The reclining back of a barber chair is held by a locking gas spring. This part joins the spring's rod to the seat frame and lets a finger reach the valve pin in the rod's end.

Datum: the pivot axis; distances run back along the rod.
- Pivot: a 7.95 mm pin between two plates 23 mm apart. The part swings 3° either way.
- Rod: 10 mm, threaded M10 x 1, ending at 24 mm, secured by a jam nut.
- Valve pin: 4 mm, standing 5 mm out of the rod, pushed in by 2.5 mm.
- Finger: comes down from above, 8 mm wide, with a round 10 mm tip centred at 14 mm and on the rod's axis. It may float sideways by about 1 mm. It hangs upright while the rod rises 9° toward the pivot, so its upper part leans 9° toward the pivot from square to the rod; 11 mm above the rod's axis it is just over 6 mm thick along the rod.
- Load: 4.5 kN along the rod with the heaviest sitter reclined, and 1.5 times that without yielding.
- 400 a year, in a dry place under the seat.

The finger has to stand in the line of force, so the block needs a window between thread and pivot, with two side walls to carry the load round it.

A 22 mm square bar of S355 fits between the plates with 0.5 mm each side. The window is 13 mm wide, which gives the 8 mm finger 2.5 mm on each side and leaves two walls of 4.5 x 22 mm. At 4.5 kN these see 23 MPa.

Lengthwise the window runs from 24 to 8 mm behind the pivot. Its rear edge is where the rod ends, and its front wall stands 1 mm clear of the front of the finger's tip at rest. That leaves 4 mm of steel to the pivot hole. Taken as a plain 4 mm strip across the 13 mm window, with the pin pressing evenly along its hole, this sees about 110 MPa at 1.5 times the load. Behind the window there are 12 mm of M10 x 1 thread.

A front wall at 9 mm, level with the finger's tip, would not quite let the finger fit. The window's 3.2 mm corners leave 6.6 mm of flat front wall for its 8 mm, so it would overlap them by 0.08 mm when central and by about 0.25 mm at the end of its float, and be held against the valve pin at rest. Where the part's 3° swing brings the finger's lean to 12°, its front would also reach 0.4 mm past that wall's upper edge. The wall at 8 mm gives the finger a little play before it reaches the pin, still about 0.3 mm at the end of both swing and float.

The blank is sawn and the window milled right through, with 3.2 mm corners for a 6 mm cutter. Then the pivot is reamed to 8 mm and the thread tapped. It is tumbled and blacked.

The model, in CadQuery:

```python
"""Release head."""

import cadquery as cq

KNUCKLE, KNUCKLE_REAR, WINDOW_REAR, WINDOW_FRONT, WINDOW_W, WINDOW_R = 22, -36, -24, -8, 13, 3.2  # release head
REAM = 8
TAP, TAP_DEPTH = 10, 14

window = (
    cq.Workplane("XY", origin=((WINDOW_REAR + WINDOW_FRONT) / 2, 0, 0))
    .box(WINDOW_FRONT - WINDOW_REAR, WINDOW_W, KNUCKLE + 2)
    .edges("|Z")
    .fillet(WINDOW_R)
)
cross_hole = cq.Workplane("XZ").circle(REAM / 2).extrude(KNUCKLE / 2 + 1, both=True)
tapped_hole = cq.Workplane("YZ", origin=(KNUCKLE_REAR, 0, 0)).circle(TAP / 2).extrude(TAP_DEPTH)

head = (
    cq.Workplane("XY", origin=(KNUCKLE_REAR, 0, 0))
    .box(KNUCKLE / 2 - KNUCKLE_REAR, KNUCKLE, KNUCKLE, centered=(False, True, True))
    .cut(window)
    .cut(cross_hole)
    .cut(tapped_hole)
)

result = head
```
